Two identical cushions, one on the other, carry a 5 g gas sensor in its shipping jar. Below them lies a flat foam pad.

Taking the sensor's axis as the origin:
- The sensor stands on a rim 18 mm inside and 20 mm outside diameter.
- Three pins, 1.5 mm across, reach 4.4 mm below the rim at (6.75, 0), (0, 6.75) and (-6.75, 0) mm. Nothing may press on them sideways or at their tips.
- The jar's bore is 25.0 to 25.2 mm here. The cushions must stay put in it and keep the sensor central.
- Packed, the rim sinks 1.2 mm into the cushions.
- The two together may be 9 mm high.

The packer sets both on the pins, in sight, and slides them in with the sensor. The need is 20,000 a year.

Pins and sinking rim together need 4.4 + 1.2 = 5.6 mm of depth. Two rings of 4 mm give 8 mm, so the tips stay 2.4 mm above the pad.

The part is polyethylene foam sheet, cut with a steel-rule die. One window serves all three pins. It is the triangle through their centres, widened by 1.45 mm all round with rounded corners, which leaves 0.7 mm beside each pin. That is loose enough to drop on by hand and close enough to centre the sensor to 0.7 mm as it is packed.

The window reaches 8.2 mm from the axis and the rim starts at 9 mm, so the rim has foam under it all the way round. The narrowest web is 4.7 mm, more than the sheet's thickness, and cuts cleanly.

The outside is 25.8 mm, about 0.7 mm over the bore, so the foam grips the jar without glue.

CAD program (CadQuery, mm):

```python
"""Foam ring. Two of them carry the cell's rim; the window clears the three pins and centres the cell by them"""

import math

import cadquery as cq

FOAM_D = 25.8
RING_T = 4
PIN_ROOM = 0.7
PIN_D, PIN_CIRCLE = 1.5, 13.5
PIN_ANGLES = {"counter": 180, "reference": 0, "working": 90}
PIN_PLACES = [
    (PIN_CIRCLE / 2 * math.cos(math.radians(angle)), PIN_CIRCLE / 2 * math.sin(math.radians(angle)))
    for angle in PIN_ANGLES.values()
]

window = (
    cq.Workplane("XY")
    .polyline(PIN_PLACES)
    .close()
    .offset2D(PIN_D / 2 + PIN_ROOM, "arc")
    .extrude(RING_T)
)
ring = cq.Workplane("XY").circle(FOAM_D / 2).extrude(RING_T).cut(window)

result = ring
```
